- Base of a sensor mast on an outdoor robot: it spreads the load of a square aluminium tube, 40 × 40 mm, into a sheet-metal bridge.
- Datum: the tube's axis.
- The bridge has four holes for M8 on a 90 mm square. Its flat floor is 112 mm wide between bends.
- Two M5 button heads, 9.5 mm across, stand on that floor 40 mm behind the axis and 26 mm to each side.
- The bridge has a 10 mm drain hole on the axis; water inside the tube must reach it.
- Worst load: a push of about 210 N, 400 mm above the floor, from any side. The robot tips over beyond that.
- The tube must be joined to it permanently. 100 a year.

The push makes 210 N × 0.4 m = 84 N m at the floor. Over the 90 mm bolt square that is about 930 N on a pair of bolts, which M8 hardly notices, so the plate's bending decides the thickness. From the tube's wall to the bolts is 25 mm, and 930 N there gives 23 N m across a 110 mm width. At 6 mm thick that is about 35 MPa, low enough for 6061 softened by a weld.

The tube is aluminium and gets welded on, so the foot is 6061-T6 plate, laser cut, with nothing to bend or mill. It is 110 mm square with R8 corners and lies flat between the bridge's bends.

Two 12 mm holes clear the M5 heads, which would otherwise hold the plate off its seat. They lie outside the tube's footprint. A 10 mm hole in the middle continues the drain.

The part in CadQuery (millimetres):

```python
"""Mast foot."""

import cadquery as cq

AXLE_X = 200
MAST_X = -218
BULKHEAD_SCREW_U = 58
BRIDGE_SCREW_Y = 26
FOOT = 110
FOOT_T = 6
FOOT_PITCH = 90
CLEAR = {3: 3.4, 4: 4.5, 5: 5.5, 6: 6.6, 8: 9}


def both_ways(x, y):
    return [(x, y), (x, -y)]


result = (
    cq.Workplane("XY")
    .box(FOOT, FOOT, FOOT_T, centered=(True, True, False))
    .edges("|Z")
    .fillet(8)
    .workplane(origin=(0, 0, 0))
    .rarray(FOOT_PITCH, FOOT_PITCH, 2, 2)
    .circle(CLEAR[8] / 2)
    .cutThruAll()
    .pushPoints(both_ways(-AXLE_X - BULKHEAD_SCREW_U - MAST_X, BRIDGE_SCREW_Y))  # room for the bridge's screws
    .circle(6)
    .cutThruAll()
    .moveTo(0, 0)
    .circle(5)  # drain
    .cutThruAll()
)
```
